Four guide columns hang under a welded plate that nobody will machine. Each has a flat head, 94 across, pulled up by one M20 screw through its middle. Weld bow can leave the plate up to 7 mrad out of true at any column, in any direction, yet the four must end up parallel within about 0.3 mrad, or the bushes that slide on them will bind. Design the piece that goes between plate and head to put this right at assembly, using hand tools and a level. Two of them go on each column, and together they may take up to 8 mm of height. The joint carries the screw's full clamping force and gets wet. With eight columns a cart, that makes 960 pieces a year.

Two like wedges, turned against each other, give any tilt from nothing to twice their own angle, and turning them together sets the direction. So each piece is a ring with one face ground 0.2° out of parallel. A pair corrects up to 0.4°, or 7 mrad, and with the slants opposed its faces are parallel.

The ring is 94 across, like the column's head, so the clamping force is spread over the whole seat. The bore of 22 lets the M20 screw lean a little. At a mean thickness of 3 mm a pair takes 6 mm, and the thickness runs from about 2.84 to 3.16 across the ring.

The outline is laser cut. One face is then ground flat and the other on a sine plate. Stainless 304 does not stick to a magnetic chuck, so a vacuum chuck holds the ring both times. A notch, 6 wide, marks the thick side, which the eye could not find. Stainless 304 needs no paint, which would spoil the angle.

The model, in build123d:

```python
"""Levelling ring. One face is ground at a slant, and a notch marks the thick side. While the seat plate, under which the columns hang, lies upside down, each pair is turned in itself
and as a whole until a level laid on it reads alike, within 0.3 mrad, at all four columns' places; the rings are then scribed to the seat plate."""

from build123d import *

SPRING_D = 94
LEVEL_RING, LEVEL_TAPER, LEVEL_NOTCH = (22, SPRING_D, 3), 0.2, 6  # a pair on top of each column takes up to 7 mrad of the seat plate's weld bow out

bore, d, thick = LEVEL_RING
with BuildPart() as ring:
    with BuildSketch():
        Circle(d / 2)
        Circle(bore / 2, mode=Mode.SUBTRACT)
        with Locations((d / 2, 0)):
            Rectangle(LEVEL_NOTCH, LEVEL_NOTCH, mode=Mode.SUBTRACT)
    extrude(amount=thick + 1)
    split(bisect_by=Plane(Pos(0, 0, thick) * Rot(0, -LEVEL_TAPER, 0)), keep=Keep.BOTTOM)

result = ring.part
```
